This piece hangs a toy rover's gripper from the chassis and holds its moving parts. Datum: swivel axis, at mid-height of the jaws; front toward −y, in mm.

- Chassis: a round tongue, 22 across, from z 15 to 25.5. On it stands a post 16 across and 8.8 high with a 16 × 1.5 O-ring. A screw with a 12 journal leaves a 17 high eye free to turn.
- Two jaws, 14.5 high, bores 5.6, pivot at x ±15, y −35. The centres of their tips lie at y −72; their forks sweep below z 4. The jaws close on a rock 32 across, with its middle at y −59, z 0.
- Trigger: 4 thick, with 3.6 trunnions, 9.6 over their ends, at y −33.25, z 6.6. Its tab spans y −36.5 to −30 and rises to z 25. It needs stops at 13.4° backward and 7° forward. A spring lifts its tail with up to 10.5 N.
- A cover closes the gripper from below, with 2.2 × 9.5 tapping screws on the jaw axes. It meets the jaws' pivots at z −6.15, and the screws enter them by 7.5.
- A child may put 20 N on a jaw's tip.
- Yearly need: 50,000.

Everything that moves should drop in from one side, so the bracket is a roof with the works hanging under it.

ABS, injection moulded. The roof is 3.2 mm thick, with its underside at z 7.45, 0.2 mm over the jaws. Two posts, 5.2 mm at the root, are the jaws' pivots and take the cover's screws.

The trigger's bearings are slots in two cheeks, open below. The core forms them without a slide, and the spring keeps the trunnions seated. The tab passes through a slot in the roof. A rib on the stem stops it one way, and the roof stops its tail the other way.

The stem clears the tongue by about 0.4 mm. It is a hollow box of 15 × 11.5 mm with 1.8 mm walls. With 20 N at the tip, 55 mm away, it sees 1,100 / 249 = 4.4 MPa, so stiffness and even walls set its size.

The roof is more heavily loaded, and strength sets its thickness. Just in front of the stem's rib it is 29 × 3.2 mm, and 20 N upward at the tip, 45.5 mm away, gives 910 / 49.5 = 18 MPa. A roof of 2.4 mm would see 910 / 28 = 33 MPa, too near the 40 MPa or so at which ABS yields.

CAD program (CadQuery, mm):

```python
"""Gripper bracket."""

import math
import cadquery as cq

SIDES = (1, -1)  # left, right
WALL = 1.8
DRAFT = 1
SLOPE = math.tan(math.radians(DRAFT))
PLAY = 0.2  # a side, in running fits
THROUGH = 200
JOURNAL_R = 6
BORE_R = JOURNAL_R + PLAY
EYE_R, EYE_H = 11, 17
SWIVEL_RING = 16
SWIVEL_GAP = 1.25
POST_R = SWIVEL_RING / 2
PILOT_D = 1.7


def mirrored(*corners):
    """The corners of a right half, followed by those of the left."""
    return [*corners, *((-c[0], *c[1:]) for c in reversed(corners) if c[0])]


def figure(*corners):
    """A closed sketch through corners (x, y), or (x, y, radius) where they are rounded."""
    outline = cq.Wire.makePolygon([cq.Vector(c[0], c[1], 0) for c in corners], close=True)
    sketch = cq.Sketch().face(outline)
    for corner in corners:
        if len(corner) > 2:
            nearest = cq.selectors.NearestToPointSelector((corner[0], corner[1], 0))
            sketch = sketch.vertices(nearest).fillet(corner[2]).reset()
    return sketch


def oblong(length, width, radius):
    """A rectangle with rounded corners."""
    return cq.Sketch().rect(length, width).vertices().fillet(radius).reset()


def across(sketch, width=THROUGH):
    """Extrudes a sketch of (y, z) evenly to both sides of the middle."""
    return cq.Workplane("YZ", origin=(-width / 2, 0, 0)).placeSketch(sketch).extrude(width)


def turned(origin, *corners):
    """Revolves corners (radius, height) about a vertical axis through a point."""
    return cq.Workplane("XZ", origin=origin).polyline(corners).close().revolve(360, (0, 0, 0), (0, 1, 0))


def pilot(joint, depth):
    """A round hole that narrows along its length."""
    r = (PILOT_D + 0.1) / 2
    return turned(joint, (0, 0), (r, 0), (r - depth * math.tan(math.radians(0.7 * DRAFT)), depth), (0, depth))


def eye_body(origin):
    """A module's eye, drafted from its foot."""
    return turned(origin, (0, 0), (EYE_R, 0), (EYE_R - EYE_H * SLOPE, EYE_H), (0, EYE_H))


def eye_hollow(origin, height=EYE_H):
    """Cores an eye from below, so that it drops over the post's ring, and a sleeve guides the screw."""
    mouth, roof, sleeve = POST_R + SWIVEL_GAP + 0.05, height - 2, height - 8
    return turned(origin, (0, 0), (mouth + 0.4, 0), (mouth - SLOPE, 1), (mouth - roof * SLOPE, roof), (BORE_R + 1.4, roof),
                  (BORE_R + 1.3, sleeve), (BORE_R + 0.1, sleeve), (BORE_R, height - 0.4), (BORE_R + 0.4, height), (0, height))


TONGUE_TOP = 49.5
GRIP_Z, JAW_H, JAW_T = 24, 14.5, 6
PIVOT_X = 15
PIVOT_Y = -35
PIVOT_D = 5.2
JAW_ELBOW, JAW_TIP = (15, -15.5), (-1, -37)  # from the pivot
ROCK_R = 16
JAW_WAY = (cq.Vector(*JAW_TIP) - cq.Vector(*JAW_ELBOW)).normalized()
ROCK_Y = PIVOT_Y + JAW_ELBOW[1] + (ROCK_R + JAW_T / 2 + (PIVOT_X + JAW_ELBOW[0]) * JAW_WAY.y) / -JAW_WAY.x
PALM_Y, HEEL_Y = ROCK_Y + ROCK_R, -11.5
PALM = mirrored((22, PALM_Y + 0.3, 7), (22, -30, 5), (12.5, -25.5, 4), (9.5, HEEL_Y, 2))
ROOF_Z, PLATE_T = JAW_H / 2 + PLAY, 3.2  # the roof bears a push on a jaw's tip
STEM_W, STEM_Y, STEM_TOP, STEM_RIB_Y = 15, -23, 36, -26.5
GRIP_EYE_Z = TONGUE_TOP - GRIP_Z
TRIGGER_T = 4
TAB_Y = (-36.5, -30)
TRIGGER_Y, TRIGGER_Z, TRUNNION_D, TRUNNION_X = sum(TAB_Y) / 2, 6.6, 3.6, 4.8  # the trigger rocks under the roof
PRONG_H = 8
GRIP_JOINTS = [(side * PIVOT_X, PIVOT_Y, -ROOF_Z + 1.3) for side in SIDES]

top, under = ROOF_Z + PLATE_T, GRIP_EYE_Z
cheek, mouth, bearing = TRUNNION_X + 1.6 - TRIGGER_T / 2, PRONG_H / 2 + 2 * PLAY, TRUNNION_D / 2 + PLAY

stem = (
    cq.Workplane("XY", origin=(0, -20, ROOF_Z))
    .rect(STEM_W, 60)
    .extrude(STEM_TOP - ROOF_Z, taper=DRAFT)
    .intersect(across(figure((HEEL_Y, ROOF_Z), (HEEL_Y + 0.3, under), (-3, under), (-3, STEM_TOP),
                             (STEM_Y + 1.5, STEM_TOP, 8), (STEM_Y, ROOF_Z))))
    .edges()
    .filter(lambda e: abs(e.Center().x) > 1 and e.Center().z > top
            and (e.Center().y < HEEL_Y - 2 or e.Center().z > STEM_TOP - 1))
    .fillet(2.2)
)
rib = (
    cq.Workplane("XY", origin=(0, STEM_RIB_Y + 5, ROOF_Z))
    .placeSketch(oblong(4, 10, 1.5))
    .extrude(STEM_TOP - 4 - ROOF_Z, taper=DRAFT)
    .intersect(across(figure((STEM_RIB_Y - 1, ROOF_Z), (STEM_Y + 2, ROOF_Z), (STEM_Y + 2, STEM_TOP - 6),
                             (STEM_RIB_Y - 1, STEM_TOP - 10))))
)
plate = cq.Workplane("XY", origin=(0, 0, ROOF_Z)).placeSketch(figure(*PALM)).extrude(PLATE_T, taper=DRAFT)
stem_hollow = (
    cq.Workplane("XY", origin=(0, (HEEL_Y + STEM_Y) / 2, ROOF_Z))
    .placeSketch(oblong(STEM_W - 2 * WALL, HEEL_Y - STEM_Y - 2 * WALL, 1))
    .extrude(STEM_TOP - ROOF_Z, taper=DRAFT)
    .intersect(across(figure((HEEL_Y, ROOF_Z), (HEEL_Y, STEM_TOP - WALL), (STEM_Y + 1.5 + WALL, STEM_TOP - WALL, 8 - WALL),
                             (STEM_Y + WALL - 0.2, ROOF_Z))))
)
bracket = (
    stem.union(rib)
    .union(plate)
    .union(eye_body((0, 0, under)))
    .cut(stem_hollow)
    .cut(eye_hollow((0, 0, under)))
)

# cheeks with the trigger's bearings, open below
cheeks = (
    cq.Workplane("XY", origin=(0, TRIGGER_Y, ROOF_Z))
    .pushPoints([(side * (TRIGGER_T / 2 + PLAY + cheek / 2), 0) for side in SIDES])
    .rect(cheek, TRUNNION_D + 3.4)
    .extrude(mouth - ROOF_Z, taper=DRAFT)
)
bearings = across(
    figure((TRIGGER_Y - bearing - 0.3, mouth), (TRIGGER_Y - bearing, mouth + 0.8),
           (TRIGGER_Y - bearing + 0.03, TRIGGER_Z + bearing - 0.1, bearing - 0.1),
           (TRIGGER_Y + bearing - 0.03, TRIGGER_Z + bearing - 0.1, bearing - 0.1),
           (TRIGGER_Y + bearing, mouth + 0.8), (TRIGGER_Y + bearing + 0.3, mouth)),
    2 * (TRUNNION_X + PLAY),
)
front, back = TAB_Y[0] - 0.8, TAB_Y[1] + 1.5
tab_slot = (
    cq.Workplane("XY", origin=(0, (front + back) / 2, ROOF_Z))
    .rect(TRIGGER_T + 2 * PLAY, back - front)
    .extrude(PLATE_T)
)
bracket = bracket.union(cheeks).cut(bearings).cut(tab_slot)

for joint in GRIP_JOINTS:
    length = ROOF_Z - joint[2]
    pivot = turned(joint, (0, 0), (PIVOT_D / 2 - 0.65, 0), (PIVOT_D / 2 - 0.15, 0.8), (PIVOT_D / 2, length), (0, length))
    bracket = bracket.union(pivot).cut(pilot(joint, 9))

result = bracket
```
